We need the main member of a folding wheelchair's front frame. It links both casters to the main hinge in one U, open to the front.

Positions are forward, out and up from the main hinge axis at the centre plane, with the chair folded:
- caster elbows join at 391, 230 and 117 mm;
- the rear corners of the U meet at 92, 124 and 51 mm;
- two 8 mm plates from the hinge join the rear crossing, 29 to 37 mm out;
- seat struts pivot on 8 mm screws across each leg, 233 mm forward and 82 up. Tube and collar must stay more than 159 mm out there.

Elbows, collars and lugs will be made to suit your section and welded on. In the worst case, with the chair open and the frame's front tipped 27° down from its folded place, one caster pushes up with 840 N, 170 mm ahead of the strut pivot and 76 mm further out. The tube is in full view and gets wet.

Along the splayed leg the caster's lever is about 185 mm, so 840 N puts 155 N·m into it at the strut pivot. A section 22 mm wide and 26 high, with a bore of 17 × 21, has a modulus of about 900 mm³. That gives 172 MPa, against a yield of about 275 for 6061-T6.

The section is taller than wide because the load bends it upright. Flat flanks give the lugs and collars something to sit on, and the crowns are round. Four shallow creases run along the flanks. An extrusion gives all this in one pass, and one length makes the whole U without a joint at the rear corners.

The tube is bent soft, with 90 mm radii, which leaves a straight stretch of about 119 mm at the rear for the hinge plates. Welding would soften finished T6, so the frame is hardened after welding. The elbows are solid and close both ends of the tube, and air shut in there would blow through the last weld. So a 6 mm hole is drilled at each strut pivot, through collar and tube together, before the elbows are welded on. It vents the tube in welding and in the furnace. The quench water is tipped out through it before the frame is aged. After ageing, the holes are opened to 8.2 mm for the struts.

CAD program (CadQuery, mm):

```python
"""Front tube, as it lies in the folded chair.

The origin is the strut pivots' axis at the centre plane, 233 mm forward of the main hinge axis and 82 above it; x runs rearward, y to the rider's right, z up.
STRUT_FOOT, CORNER and TUBE_REAR are places in the whole chair, with x from the drive axle and z from the floor.
"""

import math
import cadquery as cq

STRUT_FOOT = (42, 220)
TUBE_W, TUBE_H, TUBE_WALL, TUBE_BEND = 22, 26, 2.5, 90
TUBE_FLANK, TUBE_CROWN, TUBE_CREASE = 5.5, (6.5, 11), (2, 0.6)  # half the flat flank, the edge of the crown, and the creases' width and depth
TUBE_SLOPE, TUBE_SPLAY, TUBE_REAR = 12.4, 19.6, 183
CORNER = (-172, 250, 267)  # where the tube's line meets the caster stem's
ELBOW_RUN = 61
COLLAR_OUT = 189.8


def spot(place, y=0):
    return cq.Vector(place[0], y, place[1])


def on_tube(x):
    run = x - CORNER[0]
    return cq.Vector(x, CORNER[1] - run * math.tan(math.radians(TUBE_SPLAY)), CORNER[2] - run * math.tan(math.radians(TUBE_SLOPE)))


def tube_way():
    return (on_tube(1) - on_tube(0)).normalized()


FRAME_UP = spot((math.sin(math.radians(TUBE_SLOPE)), math.cos(math.radians(TUBE_SLOPE))))


def hoop(right):
    """The corners of a U, from those of its right side."""
    return [*right, *[cq.Vector(p.x, -p.y, p.z) for p in reversed(right)]]


FRONT_CORNERS = hoop([on_tube(CORNER[0]) + tube_way() * ELBOW_RUN - spot(STRUT_FOOT), on_tube(TUBE_REAR) - spot(STRUT_FOOT)])
FRONT_HOLE = 8.2


def tube_section(plane):
    """Flat, creased flanks, slanted shoulders and round crowns, around an oval bore."""
    (x, y), side, top = TUBE_CROWN, TUBE_W / 2, TUBE_H / 2
    width, depth = TUBE_CREASE
    crease = TUBE_FLANK - 1.5
    upper = [
        (side, crease - width / 2),
        (side - depth, crease),
        (side, crease + width / 2),
        (side, TUBE_FLANK),
        (x, y),
    ]
    right = [(px, -py) for px, py in reversed(upper)] + upper
    left = [(-px, -py) for px, py in right]
    return (
        cq.Workplane(plane)
        .polyline(right)
        .threePointArc((0, top), (-x, y))
        .polyline(left[1:], includeCurrent=True)
        .threePointArc((0, -top), (x, -y))
        .close()
        .moveTo(0, 0)
        .slot2D(TUBE_H - 2 * TUBE_WALL, TUBE_W - 2 * TUBE_WALL, 90)
    )


way = FRONT_CORNERS[1] - FRONT_CORNERS[0]
path = cq.Wire.makePolygon(FRONT_CORNERS).fillet(TUBE_BEND)
tube = tube_section(cq.Plane(FRONT_CORNERS[0], FRAME_UP.cross(way), way)).sweep(path, transition="transformed")

result = tube.cut(cq.Workplane("XZ").circle(FRONT_HOLE / 2).extrude(COLLAR_OUT, both=True))
```
